On a welding torch, the neck is fastened by a round brass nut, 31.1 mm across and 18 mm long, which carries the welding voltage. A fitter must be able to tighten it by hand with 5 N m and never touch live metal, so it needs an insulating grip that stays on it. Starting from the nut's open end, a fixed shoulder 36 mm across lies 2 mm behind that end, and the torch neck leaves at the nut's far end in an insulating sleeve 18 mm across. The nut gets warm and spatter lands here; 1,200 robots a year carry one each.

The grip has to turn the nut for years without a key or screw, because a screw would bring metal to the surface, and a key, though it would lie hidden, needs a slot in both pieces. A press fit does it: the bore is 31.0 mm on a nut of 31.1. With a modulus near 7 GPa and friction of 0.15, that grips with roughly 25 N m, five times what the hand applies, even if the wall is counted only to the bottom of its flutes.

Phenolic laminate insulates, stands heat and spatter, and creeps far less under that steady squeeze than a soft thermoplastic would.

The wall is 9.5 mm, which makes the outside 50 mm, and eight lengthwise flutes 3 mm deep leave 6.5 mm under them. A 3 mm wall, smooth and 37 mm across, would be too small for 5 N m: thumb and fingers pinch with about 100 N from each side, which at a friction of 0.4 turns it with only 1.5 N m, and a smooth 50 mm with only 2 N m. With the flutes to push on, 5 N m takes about 40 N from the thumb and each finger, and the thicker wall only adds to the press fit's hold. The skirt runs 1.5 mm past the nut's open end and leaves a 0.5 mm gap to the fixed shoulder. At the other end a 5 mm thick wall closes in to 18.5 mm round the sleeve and is tapered outside.

It is turned, and bored from the open end; the flutes are then milled.

The model, in CadQuery:

```python
"""Nut cover. Insulates the live nut, and is the grip by which a hand tightens it."""

import cadquery as cq

LEAD_IN = 0.5
NECK_SLEEVE = 18
NUT = 31
NUT_LONG = 18
GRIP = 50
FLUTES, FLUTE, FLUTE_DEEP = 8, 14, 3  # for the fingers: their number, their cutter's diameter, their depth
NUT_COVER = [
    (NUT / 2, -1.5),
    (GRIP / 2, -1.5),
    (GRIP / 2, 18),
    (15, 23),
    (NECK_SLEEVE / 2 + 0.25, 23),
    (NECK_SLEEVE / 2 + 0.25, NUT_LONG),
    (NUT / 2, NUT_LONG),
]

piece = (
    cq.Workplane("XZ")
    .polyline(NUT_COVER)
    .close()
    .revolve(360, (0, 0, 0), (0, 1, 0))
)

# a chamfer on each square outside corner: both rims of the open end, both ends of the neck bore
piece = piece.faces("<Z").edges().chamfer(LEAD_IN)
piece = piece.edges(cq.selectors.RadiusNthSelector(0)).chamfer(LEAD_IN)

flutes = (
    cq.Workplane("XY", origin=(0, 0, -2))
    .polarArray(GRIP / 2 - FLUTE_DEEP + FLUTE / 2, 180 / FLUTES, 360, FLUTES)
    .circle(FLUTE / 2)
    .extrude(NUT_LONG + 4)
)

result = piece.cut(flutes)  # the flutes run out in the taper
```
